Design the cross pin that locks a collar to the fixed pivot stem of a workshop jib crane, so that the boom below the collar cannot be lifted off. The collar is 58 mm in diameter and the stem 29.8 mm; one straight 10.2 mm hole crosses both, its axis level and 15 mm from the stem's axis, so that it runs half in the collar and half in a notch in the stem's flank, clear of the 14 mm hose bore in the middle. The pin must bear 3.4 kN of lift, stay in place when the boom is knocked, and come out by hand when the boom is taken down, in shops with grinding dust; 800 are needed a year.

A plain 10 mm pin slides into the 10.2 mm hole and works as a key between collar and stem. It lies in the notch over a segment 22 mm long and 4.9 mm deep, about 75 mm², so the lift presses on it with 3,400 / 75 = 45 MPa. C45 bears that easily, and bright bar already has the right diameter, so only the ends and grooves are turned. The pin is then zinc plated.

Little pushes the pin endways, so an 8 × 2.5 mm O-ring near each end is enough to keep it in. Each ring stands 13 mm across, too large to slip into the hole, yet it rolls off by hand. The grooves are 3 mm wide, cut to 8 mm diameter and centred 30 mm from the middle. That puts the rings about 1 mm clear of the collar, and the thinner sections well outside the loaded length.

The pin is 70 mm long, which leaves 3.5 mm beyond each groove. The 1 mm chamfers bring the tips down to the ring's 8 mm bore, so a ring starts easily. Both ends are alike, so either goes in first.

CAD program (OpenSCAD, mm):

```openscad
// Retaining pin.

$fn = 96;

retainer_d = 10;
retainer_l = 70;
oring_bore = 8;
oring_cord = 2.5;
oring_at = 30;
oring_groove = 3;
edge = 1; // chamfer of turned ends

module pin_profile() {
    r = retainer_d / 2;
    h = retainer_l / 2;
    difference() {
        polygon([
            [0, -h],
            [r - edge, -h],
            [r, -h + edge],
            [r, h - edge],
            [r - edge, h],
            [0, h]
        ]);
        for (z = [oring_at, -oring_at])
            translate([oring_bore / 2, z - oring_groove / 2])
                square([oring_cord, oring_groove]);
    }
}

module pin() {
    rotate_extrude()
        pin_profile();
}

pin();
```
